- This is the pivot for a hand-operated cam that holds a tiller's main clutch open.
- Datum: the rear face of the 6 mm steel front frame plate, which has a 20.1 mm hole.
- The cam turns on the pivot, 0.2 mm behind the plate. Its blind bore is 20.00 mm across and 22 mm deep.
- The cam turns 57 degrees a stroke, by hand.
- Holding the clutch open loads the cam sideways with 1.1 kN, 36 mm behind the datum.
- A cover panel lies flat on the plate's front face, so nothing may stand out there.
- Dust, rain, little or no grease.
- One per machine, 300 a year.

A plain pin is enough. It is turned from S235, 19.9 mm across and 27 mm long, and welded into the plate. One diameter suits both neighbours: 0.2 mm of play in the plate's hole for welding, and 0.1 mm in the cam's bore for turning.

The length follows from the two depths. The pin starts 0.5 mm below the plate's front face, so that its weld can be dressed flush under the cover. It stands 21.5 mm out at the back, so it stops 0.7 mm short of the bore's floor. The cam then runs against the plate and not on the pin's end.

Bending is greatest at the plate: 1,100 x 36 / 774 = 51 N/mm², so mild steel will do. The movement is slow and occasional, which is why there is no bush. The rear end has a 0.5 mm chamfer for easy entry.

The weld sets the chamfer at the front end. It can lie only at the front, since the cam runs 0.2 mm behind the plate, and the recess and a 0.5 mm chamfer would leave it about 1 mm deep. Round a 20 mm hole that would give 1,100 x 41.5 / 314 = 145 N/mm² in shear, and S235 yields at about 136. So the front chamfer is 3 mm x 45 degrees, to be filled with weld and dressed flush. The weld is then 3.5 mm deep and sees about 42 N/mm².

The model, in CadQuery:

```python
"""Clutch stud. z = 0 is its front end, 5.5 mm in front of the datum; z runs rearward."""

import cadquery as cq

EDGE = 0.5
HOOP = 6
CAM_STUD_D = 20

CAM_BORE = 22
WELD_BEVEL = 3  # round the front end, to be filled with weld and dressed flush

d = CAM_STUD_D - 0.1
result = (
    cq.Workplane("XY")
    .circle(d / 2)
    .extrude(HOOP + CAM_BORE - 1)
    .faces("<Z")
    .edges()
    .chamfer(WELD_BEVEL)
    .faces(">Z")
    .edges()
    .chamfer(EDGE)
)
```
